The bumper of a block-built toy robot hangs on one piece in the middle plane, between two nose panels. The datum is the upper bumper axle, where it crosses that plane.

- Two cross axles run across the robot, at the datum and 8 mm below it. Both are 4.8 mm across with 1.84 mm ribs, and must not turn.
- Two pins run across the robot 8 mm above the datum, at 8 and 24 mm behind it. They need 4.9 mm holes, counterbored 6.2 x 0.8 mm at both faces.
- Nose panels stand 4.1 mm to each side of the middle plane. They carry the piece by the two pins, and are themselves pinned to the cross beam, with 0.2 mm between them and its top.
- A cross beam lies behind: its top is 3.9 mm above the datum, from 28.1 to 35.9 mm back. It can take a hand pressing on the nose.
- Load: 2.2 N rearward at a bumper tip, 84 mm to one side.
- Pin holes should follow the 8 mm grid.
- 100,000 a year.

Axles below and pins above and behind make an L. The long arm has five holes and the short leg adds two, all at 8 mm. It is 7.8 mm thick, so 0.2 mm is left to each panel.

A caught bumper tip bends the arm sideways by 2.2 x 84 = 185 N mm. At a pin hole the modulus is about 20 mm³, so the stress is 9 MPa. ABS carries that even if the panels do nothing to stiffen the arm.

Both holes in the leg are cross holes, which keep the bumper from swinging. They are sunk 0.8 mm at each face.

The arm ends 35.8 mm back, over the cross beam, with about 0.35 mm between them. The panels stand only 0.2 mm above that beam, so under a hand pressing on the nose they land on it first. The beam takes the push through them, not through the arm.

All holes run one way, so a two-plate mould parted through the middle forms the piece. Small pockets between the holes thin the plastic.

The part in CadQuery (millimetres):

```python
"""Nose beam. The origin is the middle of the corner hole, 8 mm above the datum; x runs to the rear, y down and z across the robot."""

import math
import cadquery as cq

M = 8  # grid
PLAY = 0.1  # each block stands this far inside its cell
THICK = M - 2 * PLAY  # a beam, along its holes
WIDE = 7.4  # a beam, across its holes
HOLE = 4.9
COUNTERBORE, COUNTERBORE_DEEP = 6.2, 0.8
CATCH = THICK / 2 - COUNTERBORE_DEEP  # from a hole's middle to the step that a pin's lip holds on
AXLE, AXLE_RIB = 4.8, 1.84
GRIP, RIB_PLAY = 0.02, 0.06  # a cross hole grips only the four tips of its axle and clears the ribs' flanks: 11 to 16 N to slide, under 10 MPa in the wall
LAND, CROSS_LAND = 1.4, 1  # a pin hole and a cross hole have no draft for this far each side of the grip's middle
DRAFT = 0.6
LEAD_IN = 0.3


def cross(tips=0.0, flanks=0.0):
    """The section of a cross axle, or of a hole that is so much larger."""
    section = (
        cq.Sketch()
        .rect(M, AXLE_RIB + flanks)
        .rect(AXLE_RIB + flanks, M)
        .circle((AXLE + tips) / 2, mode="i")
        .clean()
    )
    return cq.Workplane("XY").placeSketch(section)


def prism(outline, z0, z1, taper=DRAFT):
    """An outline that lies at z0, drawn to z1 with draft."""
    p = outline.extrude(abs(z1 - z0), taper=taper)
    return (p if z1 > z0 else p.mirror("XY")).translate((0, 0, z0))


def opening(outline, web, taper=2):
    """What two cores take out of a slab, one from each face."""
    return prism(outline, THICK / 2, web / 2, taper).mirror("XY", union=True)


def turned(*corners):
    """A profile of (radius, z), revolved."""
    return cq.Workplane("XZ").polyline(corners).close().revolve(360, (0, 0, 0), (0, 1, 0))


def lean(depth, angle=DRAFT):
    return depth * math.tan(math.radians(angle))


def pin_hole(d=HOLE):
    half = [(d / 2, LAND), (d / 2 + 0.03, CATCH), (COUNTERBORE / 2 - 0.03, CATCH), (COUNTERBORE / 2 + 0.03, CATCH + 2), (0, CATCH + 2)]
    return turned(*[(r, -z) for r, z in reversed(half)], *half)


def cross_mouth(depth):
    """From z = 0 down to a cross hole's grip: the lead-in, and a drafted stretch that only guides the axle."""
    guide = prism(cross(2 * lean(depth) - GRIP, 2 * lean(depth) + RIB_PLAY), 0, -depth)
    return guide.union(turned((0, 0), (AXLE / 2 + LEAD_IN, 0), (AXLE / 2 - LEAD_IN, -2 * LEAD_IN), (0, -2 * LEAD_IN)))


def cross_hole(half=THICK / 2):
    return (
        cross_mouth(half - CROSS_LAND)
        .translate((0, 0, half))
        .mirror("XY", union=True)
        .union(prism(cross(-GRIP, RIB_PLAY), -CROSS_LAND, CROSS_LAND, 0))
    )


def web_pockets():
    """The four small pockets between two holes of a beam."""
    outline = cq.Workplane("XY").polyline([(0, 1.4), (1.05, 2.65), (-1.05, 2.65)]).close()
    return opening(outline, web=2.8).mirror("XZ", union=True)


def sunk_cross_hole():
    return opening(cq.Workplane("XY").circle(COUNTERBORE / 2), web=2 * CATCH).union(cross_hole(CATCH))


REAR, DOWN = 4, 2  # grid steps from the corner hole to the end of each run
r = (WIDE + 0.1) / 2

plan = (
    cq.Workplane("XY")
    .moveTo(0, -r)
    .lineTo(REAR * M, -r)
    .threePointArc((REAR * M + r, 0), (REAR * M, r))
    .lineTo(r, r)
    .lineTo(r, DOWN * M)
    .threePointArc((0, DOWN * M + r), (-r, DOWN * M))
    .lineTo(-r, 0)
    .threePointArc((-r * math.sqrt(0.5), -r * math.sqrt(0.5)), (0, -r))
    .close()
)
beam = prism(plan, 0, THICK / 2).mirror("XY", union=True)

pin = pin_hole()
for k in range(REAR + 1):
    beam = beam.cut(pin.translate((k * M, 0, 0)))

axle = sunk_cross_hole()
for k in range(1, DOWN + 1):
    beam = beam.cut(axle.translate((0, k * M, 0)))

pockets = web_pockets()
for k in range(REAR):
    beam = beam.cut(pockets.translate(((k + 0.5) * M, 0, 0)))
pockets = pockets.rotate((0, 0, 0), (0, 0, 1), 90)
for k in range(DOWN):
    beam = beam.cut(pockets.translate((0, (k + 0.5) * M, 0)))

result = beam
```
